Design the lid over an unmanned aircraft's equipment bay. The opening runs 508 mm forward from the wing's leading edge, with a level sill on each side.

The lid continues the body's outer contour. Half widths at the sill are 77 mm at the front, 128 mm at 325 mm ahead of the wing, 139 mm at 170 mm and 134 mm at the wing. Crown heights above the sill there: 32, 68, 84 and 92 mm.

Each side has a plywood rail with three M3 threaded lugs at 492, 325 and 45 mm ahead of the wing, 14, 15 and 15 mm above the sill. Their faces lie 2.3 mm under the contour. A loose bulkhead 120 mm ahead of the wing comes within 3 mm of it. Opening's lower corners: 14.4 mm bevel in front, 8.5 mm radius behind.

Expect about 70 N of suction, strong sun and frequent removal. We build 12 a year.

The lid is a double-curved shell that must be light and come off often. At 12 a year, ABS sheet formed in one hollow tool suits it. The outer face lies against the tool, so it matches the body's contour.

The wall is 2 mm. That leaves 0.3 mm over the lugs and 1 mm over the bulkhead, so a cool lid seats without being forced. A 3.4 mm hole in the middle of each side and a slot near each end, all cut square to the surface, take six M3 screws. The suction is then about 12 N a screw.

The edge stays 0.6 mm clear of the sill and 1.2 mm clear of the opening's ends. The lower corners are cut as straight bevels, 15 mm at the front and 6 mm at the rear. The 6 mm bevel clears the opening's 8.5 mm radius and needs only a straight router cut. White paint keeps the sheet cooler in the sun.

The slots and the wider end gaps let the lid grow when hot. ABS grows about 0.08 mm per metre and kelvin more than the plywood under the lugs: at 30 K that is 1.1 mm between the front and rear screws, where round holes would allow 0.4 mm, and the rear edge moves 0.8 mm from the middle screws, more than a 0.6 mm gap would take. The front and rear slots run lengthwise, 3.4 mm wide and 5 mm long, so the sheet can slide 1 mm either way; at the rear screws it needs 0.7 mm. The screws are drawn up only until the sheet meets the lugs, so that it does slide. Screws this slack could shake out in flight, so theirs are threads with a nylon patch, and a screw that turns in easily by hand is replaced.

The model, in CadQuery:

```python
"""Cover. x runs across the body, y aft from the wing's leading edge and z up; the sill lies at z = 284."""

import math
import cadquery as cq

POD_WALL = 2
NOSE_Y, POD_END, POD_TIP_Z = -600, 290, 258
POD_HALF, POD_WIDEST, POD_REAR_HALF = 139, -170, 87
POD_TOP, POD_HIGHEST, POD_REAR_TOP = 376, 20, 372
POD_BOTTOM, POD_REAR_BOTTOM = 180, 222
POD_FULL, POD_DRAFT = 2.7, 0.032  # of its sections: 2 is an ellipse, 6 nearly square; back and belly fall away from the parting line
COVER_FRONT, COVER_EDGE, COVER_GAP, COVER_END_GAP = -508, 284, 0.6, 1.2  # the gaps at the sill and at the opening's ends
COVER_CORNERS = (15, 6)
FASTENERS = [(-492, 298), (-325, 299), (-45, 299)]  # (y, z) along the cover's edge
COVER_HOLE, COVER_SLOT = 3.4, 5  # the middle screws hold the cover lengthwise; at the others it slides as it grows in the sun


def spread(start, end, count):
    return [start + (end - start) * k / (count - 1) for k in range(count)]


def pod_lines(y):
    """Half width, depth under the tip, height over the tip, and fullness of the pod's surface at y."""
    def swell(peak, power):
        return math.sqrt(1 - min(max(peak - y, 0) / (peak - NOSE_Y), 1) ** power)

    def taper(peak, power):
        return (max(y - peak, 0) / (POD_END - peak)) ** power

    half = POD_HALF * swell(POD_WIDEST, 1.9) - (POD_HALF - POD_REAR_HALF) * taper(POD_WIDEST, 2.4)
    under = (POD_TIP_Z - POD_BOTTOM) * swell(POD_WIDEST, 2.6) - (POD_REAR_BOTTOM - POD_BOTTOM) * taper(POD_WIDEST, 3)
    over = (POD_TOP - POD_TIP_Z) * swell(POD_HIGHEST, 1.7) - (POD_TOP - POD_REAR_TOP) * taper(POD_HIGHEST, 2)
    return half, under, over, 2 + (POD_FULL - 2) * swell(POD_WIDEST, 1.9) ** 3


def pod_row(y, depth=0):
    """Half width, bottom, top and fullness of the pod at y, depth under its surface."""
    lines = [[v - depth * math.cos(a) for v in pod_lines(y - depth * math.sin(a))] for a in spread(-math.pi / 2, math.pi / 2, 61)]
    half, under, over, _ = map(min, zip(*lines))
    full = pod_lines(y)[3]
    return half, POD_TIP_Z - under, POD_TIP_Z + over, full + depth / 90 * (full - 2)


def shoulder(u, full, draft):
    """How high a section stands, from 1 at its middle (u = 0) to 0 at its side (u = 1)."""
    return (1 - u ** full) ** (1 / full) * (1 - draft * u)


def pod_side(y, z):
    """The pod's half width at that length and height."""
    half, bottom, top, full = pod_row(y)
    low, high = 0, 1
    for _ in range(30):
        u = (low + high) / 2
        low, high = (u, high) if shoulder(u, full, POD_DRAFT) > abs(2 * z - top - bottom) / (top - bottom) else (low, u)
    return half * u


def on_pod(y, z):
    """The plane on the pod's left side at that length and height, its z square to the skin."""
    normal = cq.Vector(1, pod_side(y - 0.5, z) - pod_side(y + 0.5, z), pod_side(y, z - 0.5) - pod_side(y, z + 0.5))
    return cq.Plane(cq.Vector(pod_side(y, z), y, z), cq.Vector(0, 0, 1).cross(normal), normal)


def oval(y, half, bottom, top, full, draft=0):
    """A full-shouldered oval across the body at y."""
    turns = [(t, abs(math.cos(t)) ** (2 / full)) for t in spread(-math.pi / 2, math.pi / 2, 721)]
    fine = [cq.Vector(half * u, y, (top + bottom) / 2 + (top - bottom) / 2 * math.copysign(shoulder(u, full, draft), t)) for t, u in turns]
    run = [0]
    for a, b in zip(fine, fine[1:]):
        run.append(run[-1] + (b - a).Length)
    points = [cq.Vector(0, y, bottom)]
    for s in spread(0, run[-1], 17)[1:-1]:
        i = sum(r <= s for r in run) - 1
        points.append(fine[i] + (fine[i + 1] - fine[i]) * ((s - run[i]) / (run[i + 1] - run[i])))
    points.append(cq.Vector(0, y, top))
    points += [cq.Vector(-p.x, p.y, p.z) for p in points[-2:0:-1]]
    return cq.Wire.assembleEdges([cq.Edge.makeSpline(points, periodic=True, parameters=list(range(33)))])


def pod_body(depth=0, end=POD_END):
    """The pod as one solid, depth under its surface."""
    tip = NOSE_Y + depth
    rows = [tip + (end - tip) * s ** 2 for s in spread(0.014, 1, 30)]
    return cq.Solid.makeLoft([oval(y, *pod_row(y, depth), POD_DRAFT) for y in rows])


def cover_outline():
    """The cover from the side, in (y, z), with its lower corners bevelled."""
    front, rear, sill = COVER_FRONT + COVER_END_GAP, -COVER_END_GAP, COVER_EDGE + COVER_GAP
    front_bevel, rear_bevel = COVER_CORNERS
    return [
        (front, 420),
        (front, sill + front_bevel),
        (front + front_bevel, sill),
        (rear - rear_bevel, sill),
        (rear, sill + rear_bevel),
        (rear, 420),
    ]


outside, room = pod_body(), pod_body(POD_WALL, end=POD_END + 2)
cover = (
    cq.Workplane("YZ")
    .polyline(cover_outline())
    .close()
    .extrude(200, both=True)
    .intersect(cq.Workplane(obj=outside))
    .cut(cq.Workplane(obj=room))
)

hole = cq.Workplane(on_pod(*FASTENERS[1])).circle(COVER_HOLE / 2).extrude(6, both=True)
# The lengthwise slots for the front and rear screws.
slots = [cq.Workplane(on_pod(*at)).slot2D(COVER_SLOT, COVER_HOLE).extrude(6, both=True) for at in FASTENERS[::2]]
for cutter in (hole, *slots):
    cover = cover.cut(cutter).cut(cutter.mirror("YZ"))

result = cover
```
